Lid for the back of a robot joint's motor, between the motor case and a brake. It carries the rear shaft bearing. Zero is the case's rear face, with plus into the motor.
- Case: 60 mm bore, 69.7 mm outside, three M2 threads on a 64 mm circle at 30°, 150° and 270°. The screws pass through the lid and the brake's flange.
- Bearing: 24 × 5 mm, from −2 to +3 mm. It locates the rotor and takes about 110 N of thrust either way.
- Brake: a flat flange with a 24 mm recess, 1 mm deep, which fits over the bearing's end and shuts it in.
- Windings end at +1.5 mm, between 45 and 57 mm diameter. A shoulder on the rotor, 35 mm across, spins at +4.5 mm.
- Three motor leads, 4 mm apart, leave towards the brake at 26.5 mm radius and 180°.
- Yearly need: 2,000.

The lid has to centre a bearing on the case in very little depth, so it is turned from 7075, with both seats true to each other.

Its rim is 1 mm thick and lies on the case. Inside the rim a 60 mm pilot enters the case by 1 mm. That brings the plate to 2 mm and still clears the windings by 0.5 mm.

The bearing needs more seat than that, so a 28 mm hub rises to +4 mm, inside the windings and 0.5 mm short of the rotor's shoulder. It holds 4 mm of the bearing's width. A lip 1 mm wide at its front stops the outer ring. The last 1 mm stands out behind and centres the brake, whose recess closes the other side, so thrust is taken both ways without a retaining ring. A 12 × 4.4 mm slot lets the three leads through, and three 2.2 mm holes pass the screws.

CAD program (build123d, mm):

```python
"""Large rear cover. The case's rear face, the brief's zero, lies at Z = -60 here; plus Z points into the motor, as in the brief."""

import math
from build123d import *

NIP = 0.12  # a gap at the joint's output bearing, at the module's other end; it has no effect on this cover
LEAD_IN = 0.3
CLEAR = {2: 2.2, 2.5: 2.7, 3: 3.2, 4: 4.3, 5: 5.3, 6: 6.6}


class Sizes:
    def __init__(self, **sizes):
        self.__dict__.update(sizes)


class Module(Sizes):
    """One size of joint module. Its axis is Z, the shells' seam is at 0, and the output faces up."""

    def __init__(self, **sizes):
        super().__init__(**sizes)
        self.r = self.d / 2
        self.band_end = self.row + self.band / 2
        self.cover_top = self.flange_foot - 0.5 - self.m
        self.roller_top = self.cover_top - 2
        self.cover_foot = self.roller_top - 1
        self.housing_top = self.cover_foot - NIP
        self.roller_foot = self.roller_top - ROLLER_WIDTH
        self.hub_foot = self.roller_foot + self.plug
        self.plug_top = self.hub_foot - NIP
        self.cup_top = self.roller_foot - self.disc
        self.boss_foot = self.cup_top - self.boss_thick
        self.cup_foot = self.cup_top - self.cup
        self.case_top = self.cup_foot + SPLINE_PILOT
        self.housing_foot = self.case_top + self.teeth - 2
        self.wave_top = self.cup_foot + self.teeth - 1
        self.shaft_top = self.wave_top - INPUT_SEAL_WIDTH
        self.ball_top = self.cup_foot - 1 - WAVE_HIGH  # of the front bearing, which floats
        self.stack_top = self.ball_top - self.ball_width + 0.5
        self.stack_foot = self.stack_top - self.stack
        self.ball_foot = self.stack_foot - 1.5 - self.ball_width  # of the rear bearing, which locates the rotor
        self.back = self.ball_foot + 1
        self.case_foot = self.back + 1
        self.brake_foot = self.back - self.brake_thick
        self.shaft_foot = self.brake_foot - RING_GAP - DISH
        self.code = self.shaft_foot - RING_GAP - OUTPUT_RING[1]  # the encoder rings' face
        self.board = self.back - BRAKE_PLATE - self.standoff
        self.lead_r = self.stator / 2 - 3.5


ROLLER_WIDTH = 8
INPUT_SEAL_WIDTH = 3
SPLINE_PILOT = 2.5
PILOT = 1
BRAKE_PLATE = 1.5
WAVE_HIGH = 1
OUTPUT_RING = (29, 1.1)
DISH = 0.5
RING_GAP = 0.3
STANDOFF_ANGLES = (30, 150, 270)
LEAD_SLOT = (12, 4.4)
LARGE = Module(name="Large", shell=82, d=70, row=7, band=7, rim_m=2.5, rim_length=10, m=3, case_length=35, count=8, pcd=64, pin=3, pin_length=12,
               flange_foot=3.5, face=10.5, link_m=4, link_length=10, link_pcd=38, roller_bore=40, roller=56, hub=45, seal=52, disc=2, plug=3,
               gear=20, ratio=100, cup=19, pitch_d=50.8, teeth=7.5, pilot=53, boss=32, boss_thick=3, spigot=16, cup_m=5, cup_length=16, cup_pcd=24,
               shaft=15, ball=24, ball_width=5, ball_name=6802, wave=(2, 0.3), tube=10, stator=60, air=43, stack=18, rotor_bore=33, winding=3,
               brake=54, brake_thick=8, standoff=10, motor_nm=0.86, brake_nm=1, rated=60, peak=107, speed=180,
               inlet=(-1, 15), outlet=20, pad_r=26.5, bundle=3.5, tie=20, bus_amps=8, motor_amps=11.5)
DOWN = (Align.CENTER, Align.CENTER, Align.MAX)


def broken(outline):
    """An outline of (r, z) or (r, z, chamfer) corners, with its chamfers drawn out."""
    points = []
    for before, corner, after in zip([outline[-1], *outline], outline, [*outline[1:], outline[0]]):
        if len(corner) == 2:
            points.append(corner)
        else:
            points += [tuple(c + (o - c) * corner[2] / math.dist(corner[:2], other[:2]) for c, o in zip(corner[:2], other)) for other in (before, after)]
    return points


def half_section(outline):
    return Plane.XZ * Face(Wire.make_polygon(broken(outline)))


def on_circle(d, angles, z=0, down=False):
    """Places on a bolt circle, their Z pointing out of the face."""
    return [Rot(0, 0, a) * Pos(d / 2, 0, z) * Rot(180 * down, 0, 0) for a in angles]


def drilled(places, d, depth):
    with Locations(*places):
        Cylinder(d / 2, depth, align=DOWN, mode=Mode.SUBTRACT)


def rear_cover_outline(j):
    """The rear bearing's outer ring is shut in between its lip and the brake, which it centres; so it takes the gear's thrust both ways."""
    r, pilot, hub, top, lip = j.r - 0.15, j.stator / 2, j.ball / 2 + 2, j.stack_foot - 0.5, j.ball / 2 - 1
    return [(lip, top), (hub, top, LEAD_IN), (hub, j.case_foot + PILOT), (pilot, j.case_foot + PILOT, LEAD_IN), (pilot, j.case_foot), (r, j.case_foot),
            (r, j.back, LEAD_IN), (j.ball / 2, j.back, LEAD_IN), (j.ball / 2, j.ball_foot + j.ball_width), (lip, j.ball_foot + j.ball_width)]


j = LARGE

with BuildPart() as cover:
    revolve(half_section(rear_cover_outline(j)))
    drilled(on_circle(j.pcd, STANDOFF_ANGLES, j.case_foot), CLEAR[2], 2)
    with BuildSketch(Plane.XY.offset(j.back)):
        with Locations((-j.lead_r, 0)):
            SlotOverall(*LEAD_SLOT, rotation=90)
    extrude(amount=3, mode=Mode.SUBTRACT)

result = cover.part
```
